One side of a plant monitor's base closes off the electronics under the place where two small sensors stick out. Datum: middle of the wall's bottom edge, x along it, z up.

- It stands on the floor sheet, between two neighbouring walls whose inner faces are at x = ±66 mm.
- The deck's underside is at z = 113. Five sensor wires, 1.4 mm thick, come out over this wall's top edge between x = 3 and 16, and must not be pinched.
- Two frame plates, 2 mm thick, end against its inner face at x = ±58 and are fixed there.
- The deck and its load stand on the frame, not on this wall.
- Indoors, dry; as light as practical.
- Quantity: one a year.

With the deck's load on the frame, this wall only closes the box and steadies the frame's ends. Flat 2 mm card from the laser is enough, and needs no fold.

It is 132 mm wide at the foot, to fill the space between its neighbours. Its height is 110 mm, which leaves 3 mm under the deck, about twice the thickness of a 1.4 mm wire. The top edge is straight where the wires cross, so they can be spread along it.

Above 40 mm both side edges slope inward, by 4 mm at the top, so the upper corners stand slightly open. Even there the wall reaches x = ±62, past both frame plates, and each can be glued over the wall's full height.

The part in build123d (millimetres):

```python
"""Sensor wall, drawn flat: its height runs along y, the brief's z, and its thickness along z, outward from the inner face at z = 0."""

from build123d import *

WALL = 2
BASE_X = 136
BASE_WALL_H = 110
BASE_GAPE, BASE_GAPE_H = 4, 70  # the near corners open toward the rim

half = BASE_X / 2 - WALL
with BuildPart() as wall:
    with BuildSketch():
        Polygon((0, 0), (half, 0), (half, BASE_WALL_H - BASE_GAPE_H), (half - BASE_GAPE, BASE_WALL_H), (0, BASE_WALL_H), align=None)
        mirror(about=Plane.YZ)
    extrude(amount=WALL)

result = wall.part
```
